Under the white centre disc of a robot's deck, wires come up through the pivot and turn outward to a plug. This part supports the disc and gives those wires their way. Angles and radii are from the pivot axis.
- Space: 5 mm between the carrier below and the disc above.
- Carrier: a hub 96 mm across with six spokes 22 mm wide, from 30 degrees, and open between them; three M3 threads on an 82 mm circle, from 0 degrees.
- Disc: 166 mm across, fixed from above by six M2 screws on a 128 mm circle, from 6 degrees.
- A wire guide at the centre must be turned by this part through its 14 x 12 mm key, whose long side points to 150 degrees. The guide's 18 mm collar rests on this part, within a countersink under the disc.
- Six 1 mm wires in two layers run out at 150 degrees to a connector 14 mm wide and 4.5 mm thick, which starts 44 mm out.
- The disc may carry 50 N.
- We need 20 a year.

The plate fills the 5 mm gap exactly, so the disc lies flat on it and the 50 N goes through it to the carrier. Between the spokes the plate overhangs the carrier's hub: 50 N at the disc's edge, 35 mm out from the hub, bends the 24 mm of plate between two holes with 1750 N mm. That makes 17 MPa, and 6061-T6 yields at about 240. It is laser-cut from 5 mm 6061-T6, 138 mm across. That leaves 4 mm of edge outside the M2 threads.

One cut-out at 150 degrees does three jobs. At the centre it takes the guide's key with 0.25 mm of play all round, enough to turn it without forcing it sideways. A 5 mm slot then leads the wires out, three abreast. From 30 mm outward it widens to 16 mm, where the wires fan out and the connector lies, 0.5 mm thinner than the plate. The pocket is open at the rim, so the plug goes in from outside.

Three countersunk screws leave the top flush for the disc. Five 28 mm holes take out about 40 g.

CAD program (CadQuery, mm):

```python
"""Disc plate. Lies on the carrier. It bears and drives the wire guide, and its slot holds the six wires and their connector."""

import math
import cadquery as cq

DECK_T = 3
DECK_TOP = 120
DECK_Z = DECK_TOP - DECK_T
DISC_CIRCLE = 128
DISC_TURN = 6  # of the disc's screws against the deck's axes
LEAD_TURN = 150
LEAD_SLOT = 5
LEAD_POCKET = 16
LEAD_POCKET_R = 30
GUIDE_KEY = (14, 12)
GUIDE_PLAY = 0.25
PLATE_T = 4
M3_CLEAR = 3.4
M3_SINK = 6.72
CARRIER_Z = 108
CARRIER_TOP = CARRIER_Z + PLATE_T
DISC_PLATE_T, DISC_PLATE_D, DISC_PLATE_CIRCLE, DISC_PLATE_WINDOW_D, DISC_PLATE_WINDOW_CIRCLE = DECK_Z - CARRIER_TOP, 138, 82, 28, 88


def circle_of(diameter, count, start=0, centre=(0, 0)):
    """Places evenly spaced on a bolt circle."""
    turns = [math.radians(start + 360 * k / count) for k in range(count)]
    return [(centre[0] + diameter / 2 * math.cos(t), centre[1] + diameter / 2 * math.sin(t)) for t in turns]


DISC_SCREWS = circle_of(DISC_CIRCLE, 6, DISC_TURN)
DISC_PLATE_SCREWS, DISC_PLATE_WINDOWS = circle_of(DISC_PLATE_CIRCLE, 3), circle_of(DISC_PLATE_WINDOW_CIRCLE, 6, LEAD_TURN)[1:]

plate = (
    cq.Workplane("XY")
    .circle(DISC_PLATE_D / 2)
    .pushPoints(DISC_PLATE_WINDOWS)
    .circle(DISC_PLATE_WINDOW_D / 2)
    .extrude(DISC_PLATE_T)
)

key = (
    cq.Workplane("XY")
    .rect(*(size + 2 * GUIDE_PLAY for size in GUIDE_KEY))
    .extrude(DISC_PLATE_T)
    .edges("|Z")
    .fillet(1)
)
slot = cq.Workplane("XY").center(DISC_PLATE_D / 2, 0).rect(DISC_PLATE_D, LEAD_SLOT).extrude(DISC_PLATE_T)
pocket = (
    cq.Workplane("XY")
    .center(LEAD_POCKET_R + DISC_PLATE_D / 2, 0)
    .rect(DISC_PLATE_D, LEAD_POCKET)
    .extrude(DISC_PLATE_T)
    .edges("|Z")
    .fillet(3)
)
plate = plate.cut(key.union(slot).union(pocket).rotate((0, 0, 0), (0, 0, 1), LEAD_TURN))

plate = (
    plate.faces(">Z")
    .workplane(origin=(0, 0, 0))
    .pushPoints(DISC_PLATE_SCREWS)
    .cskHole(M3_CLEAR, M3_SINK, 90)
    .pushPoints(DISC_SCREWS)
    .hole(2)  # M2
)

result = plate
```
